We need the side wall that presses on a stack of insulated busbars and ties the top and bottom covers together. Datum: the wall's inner face x = 0, outward positive; mid-length y = 0; mid-height z = 0.

The stack bears on the inner face over 500 mm of length and 60 of height. In a short circuit it pushes outward with 7 kN, evenly spread. Flat covers lie at z ±32, joined by 5 mm rivets at x 18.6, y 0 and ±210, top and bottom. The top cover has a window over y ±95, which bares the flange to x 11.1, and to x 22.1 between y 41.8 and 87.2 on both sides of the middle. There the earth bar's 2 mm lugs lie on the flange, held by the earth screws, and compound cast over the rest of the bared flange and its cord makes the seal. A 2 mm rubber cord must seal each seam at x 8.6, squeezed by about a quarter. On the top seam only: closed clinch nuts for 5.4 holes at x 18.6, y ±96, and M5 earth screws at x 14.6, y ±56.5 and ±72.5, which may sit 0.5 off. Bolt washers near the ends start at x 32.6. It will be powder coated on a hook. 3,000 a year, damp halls.

A long constant section with a flat pressing face points to an extrusion: 6063-T6, sawn to 500, drilled for all but the rivets and powder coated, with the earth contacts masked. The rivet holes that the program shows are drilled at assembly, through the covers' holes, while the walls clamp the stack.

It is a channel 64 high, with its flanges turned away from the bars so that nothing interrupts the inner face. The web is 3 thick. Treated as a plate held at the flanges, it sees 14 N/mm x 61/8 = 107 N mm per mm, or about 71 MPa. Its outer face has 20 fine ribs at a pitch of 2.

The flanges reach x 28.6, 4 short of the washers. Each has a groove 2.6 wide and 1.5 deep, which squeezes the 2 mm cord by 25% under the covers and the lugs. The cord runs between the bars and every hole, so water at a hole is still outside the seal. In the top cover's window only the lugs press on the cord: there the compound has to seal, up to the lugs' edges, and sealant must fill the earth screws' holes. The earth screws get 6 mm holes to take up their 0.5. A 4 mm hole in the lower flange takes the coating hook.

The part in FreeCAD (millimetres):

```python
"""Earth side channel."""

import math

import FreeCAD as App
import Part
from FreeCAD import Vector

HEIGHT = 116
HOUSING_L = 500
WALL = 3
END_Y = HOUSING_L / 2
SIDES = (-1, 1)
BAR_T = 4
EARTH_T = 2
FILM = 0.4  # two full turns of 0.2 polyester, which start and end under the bar's lower edge: no lap adds to the stack's width
BINDING_T = 0.5  # two butted layers of 0.25 tape
NIP = 0.1  # by which each web is pressed into the stack's films
STACK_PITCH = BAR_T + 2 * FILM
STACK_W = 4 * STACK_PITCH + EARTH_T + 2 * FILM
LIVE = ("L1", "L2", "L3", "N")
TAB_PITCH = 43
TAB_Y = {pole: (place - 1.5) * TAB_PITCH for place, pole in enumerate(LIVE)}
EARTH_Y = TAB_Y["N"]  # middle of one pair of earth screws; the other pair lies at -EARTH_Y
BOND_X = -26
BOND_PITCH = 16
BOND_SPOTS = [(BOND_X, end * EARTH_Y + side * BOND_PITCH / 2) for end in SIDES for side in SIDES]
BOND_HOLE = 6  # takes up the lugs' place
RAIL_RISE = 23  # by which each cover's side rails stand out beyond its flat floor
ROOT_R = 0.4
CHANNEL_H = HEIGHT - 2 * (RAIL_RISE + WALL)
WEB_X = STACK_W / 2 + BINDING_T - NIP
FLANGE_X = 40
WEB_ROOT_R = 0.8
SHOULDER_R = 1
WEB_RIB_COUNT = 20
WEB_RIB_PITCH = 2
WEB_RIB_R = 0.6
HANG_D, HANG_X, HANG_Y = 4, 28, -241  # hole for the powder line's hook
GROOVE_X = 20  # both cords run between the bars and the holes in the flanges
GROOVE_W = 2.6
GROOVE_DEPTH = 1.5
RIVET_HOLE = 5
RIVET_X = 30
RIVET_PITCH = 210
RIVET_COUNT = 3
WELL_X = 30
WELL_Y = 96
CLINCH_HOLE = 5.4


def at(u, v):
    """A point of the section, which is drawn at the channel's low end."""
    return Vector(u, -END_Y, v)


def lines(*spots):
    """Straight edges from spot to spot."""
    return [Part.LineSegment(at(*a), at(*b)).toShape() for a, b in zip(spots, spots[1:])]


def rounding(u, v, du, dv, r):
    """The arc in the corner at (u, v), whose legs run towards du and dv."""
    k = r * (1 - math.sqrt(0.5))
    return Part.Arc(at(u + du * r, v), at(u + du * k, v + dv * k), at(u, v + dv * r)).toShape()


def channel_section():
    """The web's inner face lies on the upright axis, and the flanges point away from the bars."""
    reach, top = FLANGE_X - WEB_X, CHANNEL_H / 2
    under = top - WALL
    groove_0 = GROOVE_X - WEB_X - GROOVE_W / 2
    groove_1 = groove_0 + GROOVE_W
    rib_v = [(i - (WEB_RIB_COUNT - 1) / 2) * WEB_RIB_PITCH for i in range(WEB_RIB_COUNT)]

    # upper half, from the last rib round the flange to the shoulder
    half = lines((WALL, rib_v[-1] + WEB_RIB_R), (WALL, under - WEB_ROOT_R))
    half.append(rounding(WALL, under, 1, -1, WEB_ROOT_R))
    half += lines((WALL + WEB_ROOT_R, under), (reach - ROOT_R, under))
    half.append(rounding(reach, under, -1, 1, ROOT_R))
    half += lines((reach, under + ROOT_R), (reach, top - ROOT_R))
    half.append(rounding(reach, top, -1, -1, ROOT_R))
    half += lines(
        (reach - ROOT_R, top),
        (groove_1, top),
        (groove_1, top - GROOVE_DEPTH),
        (groove_0, top - GROOVE_DEPTH),
        (groove_0, top),
        (SHOULDER_R, top),
    )
    half.append(rounding(0, top, 1, -1, SHOULDER_R))

    # on down the web's inner face, round the lower half and up the ribs
    edges = half + lines((0, top - SHOULDER_R), (0, SHOULDER_R - top))
    edges += [e.mirror(Vector(0, 0, 0), Vector(0, 0, 1)) for e in reversed(half)]
    for i, v in enumerate(rib_v):
        if i > 0:
            edges += lines((WALL, rib_v[i - 1] + WEB_RIB_R), (WALL, v - WEB_RIB_R))
        edges.append(Part.Arc(at(WALL, v - WEB_RIB_R), at(WALL + WEB_RIB_R, v), at(WALL, v + WEB_RIB_R)).toShape())
    return Part.Face(Part.Wire(edges))


def make_neutral_side_channel():
    channel = channel_section().extrude(Vector(0, HOUSING_L, 0))
    holes = []
    for i in range(RIVET_COUNT):
        y = (i - (RIVET_COUNT - 1) / 2) * RIVET_PITCH
        holes.append(Part.makeCylinder(RIVET_HOLE / 2, CHANNEL_H, Vector(RIVET_X - WEB_X, y, -CHANNEL_H / 2)))
    for side in SIDES:  # seats of the self-clinching nuts
        spot = Vector(WELL_X - WEB_X, side * WELL_Y, CHANNEL_H / 2 - WALL)
        holes.append(Part.makeCylinder(CLINCH_HOLE / 2, WALL, spot))
    holes.append(Part.makeCylinder(HANG_D / 2, WALL, Vector(HANG_X - WEB_X, HANG_Y, -CHANNEL_H / 2)))
    return channel.cut(holes)


channel = make_neutral_side_channel()
channel = channel.cut([  # for the earth screws
    Part.makeCylinder(BOND_HOLE / 2, WALL, Vector(-x - WEB_X, -y, CHANNEL_H / 2 - WALL))
    for x, y in BOND_SPOTS
])

result = channel
Part.show(result)
```
